A box-shaped guard covers a belt drive from outside, but its back is open. Close that back so that fingers cannot reach the belt.

Datum is the motor's axis, y to the rear and z up. The guard's inside runs from y = -45 to 179. Its floor is at z = -94.5. The roof is flat at 85.5 from y = 107 to the rear, and slopes down to about 50 at the front. The guard shifts 3 mm each way along y when the belt is tensioned, and so does the motor's 14 mm shaft. The closing piece must stay still.

A 20 mm roll journal passes at y = 137, z = 47 and rises slightly in use. Two M8 screws at y = 65, z = -38 and 37 are available for fixing. No load. 20 a year.

This is a flat cover with nothing to carry, so it is 1.5 mm DC01 sheet, laser cut and powder coated, with no folds.

The outline follows the guard's inside. It is 218 mm long in a space of 224 mm, which leaves 3 mm at each end for the guard's shift. The floor and the flat roof do not move towards it, and the sloping roof comes only 0.7 mm nearer, so about 1.5 mm is enough there.

Both shaft holes are 26 mm. The roll journal gets 3 mm all round, enough to rise in. The motor's shaft has 6 mm, and still 3 mm when it is shifted fully to one side. The gap round the journal admits no finger, and the motor itself stands behind the other hole.

The two fixing holes are plain 9 mm rounds, not slots, so the shield stays put while motor and guard slide.

The model, in CadQuery:

```python
"""Belt shield. Closes the belt guard toward the rolls, and leaves it room to move with the motor.

y and z are counted from the machine's origin: the motor's axis lies at y = -270, z = 888.
"""

import cadquery as cq

CLEAR = {4: 4.5, 5: 5.5, 6: 6.6, 8: 9, 10: 11, 12: 13.5}
BEAM_Y = -225
BEAM_T = 20
RAIL_H = 30
RAIL_GROOVE = (20.5, 2)
BEAM_RAIL_Y = BEAM_Y + BEAM_T - RAIL_GROOVE[1]
CARRIAGE_Y, CARRIAGE_T = BEAM_RAIL_Y + RAIL_H, 15
CARRIAGE_BACK = CARRIAGE_Y + CARRIAGE_T
SLIDE_Y = CARRIAGE_BACK + RAIL_H
SLIDE_T = 15
INSULATOR_T = 7
CHEEK_T = 12
SPACER_T = 25
FORK_Y = SLIDE_Y + SLIDE_T + INSULATOR_T
FORK_BACK = FORK_Y + 2 * CHEEK_T + SPACER_T
WELD_Y = (FORK_Y + FORK_BACK) / 2
UPPER_Z = 935
ROLL_SPACING = 95
FRONT_Y = WELD_Y - ROLL_SPACING / 2
SEAT_D = 20
STEPPER_AT = (-270, 888)
STOOL_Y = -205
STOOL_BOLTS_Z = (850, 925)
BELT_TAKE_UP = 6
GUARD_Y = (-315, FRONT_Y + 42)
GUARD_Z = (795, 937, 972)
GUARD_RIDGE_Y = FRONT_Y - 30
COVER_T = 1.5


def about(size, middle=0):
    return middle - size / 2, middle + size / 2


(y0, y1), (floor, eave, ridge) = about(GUARD_Y[1] - GUARD_Y[0] - BELT_TAKE_UP, sum(GUARD_Y) / 2), GUARD_Z
shield = (
    cq.Workplane("YZ")
    .polyline([(y0, floor), (y1, floor), (y1, ridge), (GUARD_RIDGE_Y, ridge), (y0, eave)])
    .close()
    .extrude(COVER_T)
    .edges("|X")
    .fillet(3)
    .copyWorkplane(cq.Workplane("YZ"))
    .pushPoints([STEPPER_AT, (FRONT_Y, UPPER_Z)])
    .circle((SEAT_D + 6) / 2)
    .cutBlind(COVER_T)
    .copyWorkplane(cq.Workplane("YZ"))
    .pushPoints([(STOOL_Y, z) for z in STOOL_BOLTS_Z])
    .circle(CLEAR[8] / 2)
    .cutBlind(COVER_T)
)

result = shield
```
